- Keeps a strap roller's two bearings in place along a fixed 8 mm axle.
- The bearings are 608; their inner rings measure 12.5 mm outside, and the shields beyond must not be touched.
- Fixed in the roller, the bearings leave a 16 mm gap between them, which two of these pieces share. Outside each bearing there is 8 mm to a side plate, filled by one piece.
- The side plates must seat on their own spacers, never on this stack. The roller may float by up to 0.3 mm each way.
- Load: only the strap's light side push. Wet surroundings.
- Four to a roller, 160 a year.

One length serves all four places, since half of the 16 mm gap equals the 8 mm at each plate. The sleeve is 7.8 mm long. Outside the bearings this leaves 0.2 mm a side, so the plates close on their own spacers and the roller floats within the 0.3 mm allowed. Between the bearings two sleeves leave 0.4 mm, so they can't force the inner rings apart.

The outside is 12 mm, just under the inner ring's 12.5 mm, so the sleeve bears on the ring and stays off the shield. The bore is 8.1 mm and slides over the axle.

With so little load 6061 aluminium is enough. Each sleeve is parted from bar, faced to length and anodised, since bare aluminium would corrode in the wet against the stainless axle and bearings.

The part in build123d (millimetres):

```python
"""Roller sleeve."""

from build123d import *

INNER = 23
SLEEVE_PLAY = 0.2  # at each sleeve on a roller's axle, so that the side plates seat on their own spacers
FACE_W, FLANGE_T = 27, 1.5
B608 = (8, 22, 7, 12.5)
LEAD_IN = 0.4
SINKING = (Align.CENTER, Align.CENTER, Align.MAX)


def rounded(*corners):
    """A face through corners (x, y) or (x, y, radius)."""
    face = Face(Wire.make_polygon([corner[:2] for corner in corners]))
    for x, y, r in [corner for corner in corners if len(corner) > 2]:
        face = face.fillet_2d(r, [face.vertices().sort_by_distance((x, y))[0]])
    return face


def section(*corners):
    """Half the section of a round piece, through corners (radius, z)."""
    return Plane.XZ * rounded(*corners)


def stepped(z, *steps, lead=LEAD_IN):
    """Half the section of a shaft from z through steps (diameter, z of its end), with a chamfer on every outer corner."""
    corners, radii = [(0, z)], [0] + [d / 2 for d, _ in steps] + [0]
    for (_, end), before, r, after in zip(steps, radii, radii[1:], radii[2:]):
        rise, fall = min(lead, r - before), min(lead, r - after)
        corners += [(r - rise, z), (r, z + rise)] if rise > 0 else [(r, z)]
        corners += [(r, end - fall), (r - fall, end)] if fall > 0 else [(r, end)]
        z = end
    return section(*dict.fromkeys((round(r, 4), round(z, 4)) for r, z in corners + [(0, z)]))


def drilled(places, d, depth):
    with Locations(*places):
        Cylinder(d / 2, depth, align=SINKING, mode=Mode.SUBTRACT)


ROLLER_HALF = FACE_W / 2 + FLANGE_T
SLEEVE_L = INNER - ROLLER_HALF
bore = B608[0] + 0.1
d = 12
length = SLEEVE_L - SLEEVE_PLAY
lead = 0.2

with BuildPart() as piece:
    revolve(stepped(0, (d, length), lead=lead))
    drilled([Pos(0, 0, length)], bore, length)

result = piece.part
```
